Each underwater vehicle we build comes out a little heavier or lighter, and customers move between sea and fresh water. We trim with identical weights, 14 in a vehicle and so 140 a year. One should weigh about 1 kg in sea water.

Six stack in the nose and eight in the tail, each stack on two M10 studs that run along the hull, 60 mm either side of the centre and 150 mm below the hull's axis, which is your datum. The studs offer 125 mm for the stack, a 2 mm washer and an 11.4 mm nut, and I'd like room for eleven in each stack. The skin's inside radius is 203 mm at the tightest spot. Frame rods pass overhead, so stay more than 100 mm below the axis.

The weights are changed on deck from below, by hand, with only the lower skin off. They sit in salt water near zinc anodes and aluminium.

Eleven on a stud leave (125 - 2 - 11.4) / 11 = 10.1 mm each, so the plate is 10 mm thick. That leaves too little for paint and rolling: with 0.1 mm of paint a side, eleven plates take 112.2 mm of the 111.6 mm there is, and rolled plate can run a few tenths over. On 125 mm only ten are sure to fit. For eleven I'm asking the studs' designer for studs 5 mm longer, which offer 130 mm. Their ends then stay 19 mm clear of the drop weight's chute, so a plate still passes between. That gives each plate 10.6 mm, of which 0.4 mm is left for rolling after the paint. Its area must then give 1 kg of wet weight in the belly of a round hull.

A segment of a circle uses that space best. With 198 mm radius it keeps 5 mm off the skin, and its straight top lies 125 mm below the axis, well under the rods. That makes 153 cm³. In stainless steel 316 it weighs 1.22 kg, or 1.06 kg in sea water. Aluminium of the same size would give only a quarter of a kilogram.

Laser cutting makes outline and holes in one operation. The two holes are 12 mm for the M10 studs, so that a plate slides on easily by hand. The sharp upper corners are rounded to 8 mm for the same hands.

Bare stainless steel would use up the zinc anodes, so the plate is painted all over.

The model, in build123d:

```python
"""Ballast plate. Stacked on two studs in a bulkhead, where it is reached with only the lower shell off."""

from build123d import *

CLEAR = {3: 3.4, 4: 4.5, 5: 5.5, 6: 6.6, 8: 9, 10: 11}  # ISO 273, medium
HULL_R = 232.5
BALLAST_R = 198
BALLAST_TOP = -125
BALLAST_T = 10
BALLAST_CORNER = 8
BALLAST_STUDS = [(-60, -150), (60, -150)]


def ballast_outline():
    with BuildSketch() as outline:
        Circle(BALLAST_R)
        with Locations((0, BALLAST_TOP)):
            Rectangle(2 * HULL_R, 2 * HULL_R, align=(Align.CENTER, Align.MIN), mode=Mode.SUBTRACT)
        fillet(outline.vertices().group_by(Axis.Y)[-1], BALLAST_CORNER)
        with Locations(*BALLAST_STUDS):
            Circle((CLEAR[10] + 1) / 2, mode=Mode.SUBTRACT)
    return outline.sketch


with BuildPart() as plate:
    extrude(ballast_outline(), BALLAST_T, dir=(0, 0, 1))

result = plate.part
```
